- Where cables enter an electronics box, they pass through a slit in a soft sponge. The sponge's pocket presses the slit shut on them, and this part holds the sponge down in the pocket.
- Datum: centre of the entry, on the box's outer wall.
- Sponge: 92 × 16 mm when free and 6 mm thick, pressed into a pocket 91 × 12 mm. It must be held at 4 mm, where it pushes back with about 0.05 MPa.
- Pocket's frame: 97 × 18 mm outside, standing 4 mm off the wall.
- Threaded posts: M3 at ±51.5 mm along the entry, 9 mm across, level with the frame.
- Cables: six of 3.5 mm, 14 mm apart on the centre line. Their plugs must pass too, through a window of 82 × 8 mm in the wall.
- Damp, salty air inside a boat's hull.
- Ten a year.

A flat plate does this job, since frame and posts already fix the height at 4 mm. It is 112 × 16 mm: long enough to cover both posts, and wide enough to rest 2 mm on the frame along each side.

The plugs must pass, so I repeat the wall's 82 × 8 mm window. That leaves two bars only 4 mm wide, and they set the thickness. Each holds down about 2 mm of sponge, roughly 8 N along its length. At 3 mm thick an aluminium bar bows about 0.1 mm; at 1 mm it would bow 27 times as much and let the sponge swell out.

Laser cutting 5052 sheet gives outline, window and two 3.4 mm holes in one pass. Tumbling takes off the edges that would cut a cable's sheath, and anodising protects against salt air.

The model, in CadQuery:

```python
"""Seal plate. X runs along the entry; the underside is z = 0, which lies 4 mm off the box's outer wall."""

import cadquery as cq

POST_D = 9
ENTRY = (92, 16, 6)
ENTRY_WINDOW, ENTRY_SCREW_Y, ENTRY_PLATE_T = (82, 8), 51.5, 3  # the window passes a lead's plug
CLEAR = {3: 3.4, 4: 4.5, 5: 5.5}

plate = (
    cq.Workplane("XY")
    .box(2 * ENTRY_SCREW_Y + POST_D, ENTRY[1], ENTRY_PLATE_T, centered=(True, True, False))
    .edges("|Z")
    .fillet(3)
    .faces(">Z")
    .workplane(origin=(0, 0, 0))
    .slot2D(*ENTRY_WINDOW)
    .cutThruAll()
    .pushPoints([(-ENTRY_SCREW_Y, 0), (ENTRY_SCREW_Y, 0)])
    .hole(CLEAR[3])
)

result = plate
```
